Twenty of these a year close the ends of a stud welder's table and carry its bridge. The space is 520 mm long, 120 wide and 40 high. Lengths are from the front end, offsets from the centre line. On the inner side, eight M8 button-head screws (head 14 mm, 5 mm hex key) stand out of the table at mid height, at 20, 140, 180, 260, 300, 380, 420 and 500 mm, with 4.5 mm free under their heads. The member slides over them endwise, and they are then tightened. On top, 40 mm outboard, the bridge's foot slides and is clamped by 8 mm T-slot nuts. Feet fasten likewise below, at 60 mm on the centre line and at 460 mm, 40 mm inboard; a post fastens outside at 20 and 60 mm. Covers take M8 screws in both ends, on the centre line and 40 mm outboard, up to 13 mm deep. The load is up to 800 N between the feet.

Almost every neighbour wants an 8 mm T-slot on a 40 mm grid, so the member is stock 120 x 40 profile in 6063-T6, sawn to 520 mm.

The inner slot slides over the table's screw heads, and its 4.5 mm lip fits under them. Eight 7 mm holes run right across the width, in line with the screws, so that a 5 mm key reaches each head from outside. They lie at mid height, where bending stress is lowest.

The middle and outer cores are tapped M8, 15 mm deep, at both ends for the covers' screws.

With 800 N midway between feet 400 mm apart, the moment is 80 N m. Over a section modulus of at least 10,000 mm³ that is 8 MPa, so the stock section is ample.

The model, in FreeCAD:

```python
"""Side member, stood on its front end. Its origin is on the centre line at mid height; z runs to the rear end, x outboard and y across the height."""

import FreeCAD as App
import Part
from FreeCAD import Vector

UP = Vector(0, 0, 1)
DOWN = Vector(0, 0, -1)
RIGHT = Vector(1, 0, 0)
BOTH = (-1, 1)
GRID = 40
CORNER_R = 4
CORE_D = 6.8
LIP = 4.5
SLOT_DEEP = 12.25
SLOT_HALF = [(5.1, 0), (4.1, -1), (4.1, -LIP), (10, -LIP), (10, -6.5), (4.25, -SLOT_DEEP)]
CELL_HALF = [(7.5, 17.5), (7.5, 12.5), (14, 6), (14, -6), (7.5, -12.5), (7.5, -17.5)]
CORNER_CELL = 5
KEY_HOLE = 7  # lets the key reach a screw head in the far slot
DEPTH = 520
PLANK_Y = (220, 340, 460)
TABLE_SCREW_Y = [20, 140] + [y + s * GRID for y in PLANK_Y for s in BOTH]


def mirrored(half):
    """A closed outline, counter-clockwise, from its right half given top to bottom."""
    points = [Vector(-x, y, 0) for x, y in half] + [Vector(x, y, 0) for x, y in half[::-1]]
    return Part.makePolygon(points + points[:1])


def prism(half, x, y, angle=0):
    solid = Part.Face(mirrored(half)).extrude(UP * DEPTH)
    solid.Placement = App.Placement(Vector(x, y, 0), App.Rotation(UP, angle))
    return solid


def drilled(shape, places, d, depth):
    """Cut holes from places, each a point and the way out of the material."""
    return shape.cut([Part.makeCylinder(d / 2, depth, point, way * -1) for point, way in places])


def cores(count):
    return [GRID * (k - (count - 1) / 2) for k in range(count)]


def slot_profile(cols):
    w, h = cols * GRID, GRID
    body = Part.makeBox(w, h, DEPTH, Vector(-w / 2, -h / 2, 0))
    corners = [e for e in body.Edges if e.BoundBox.ZLength > DEPTH / 2]
    body = body.makeFillet(CORNER_R, corners)

    mouths = [prism(SLOT_HALF, x, s * h / 2, 90 - 90 * s) for x in cores(cols) for s in BOTH]
    mouths += [prism(SLOT_HALF, s * w / 2, 0, -90 * s) for s in BOTH]
    bores = [Part.makeCylinder(CORE_D / 2, DEPTH, Vector(x, 0, 0)) for x in cores(cols)]
    corner_cells = [
        Part.makeBox(
            CORNER_CELL,
            CORNER_CELL,
            DEPTH,
            Vector(sx * (w / 2 - CORNER_CELL) - CORNER_CELL / 2, sy * (h / 2 - CORNER_CELL) - CORNER_CELL / 2, 0),
        )
        for sx in BOTH
        for sy in BOTH
    ]
    cells = [prism(CELL_HALF, x, 0) for x in cores(cols - 1)]
    return body.cut(mouths + bores + corner_cells + cells)


member = slot_profile(3)
member = drilled(member, [(Vector(1.5 * GRID, 0, y), RIGHT) for y in TABLE_SCREW_Y], KEY_HOLE, 3 * GRID)
member = drilled(member, [(Vector(x, 0, z), way) for x in (0, GRID) for z, way in ((0, DOWN), (DEPTH, UP))], 8, 15)

result = member
Part.show(result)
```
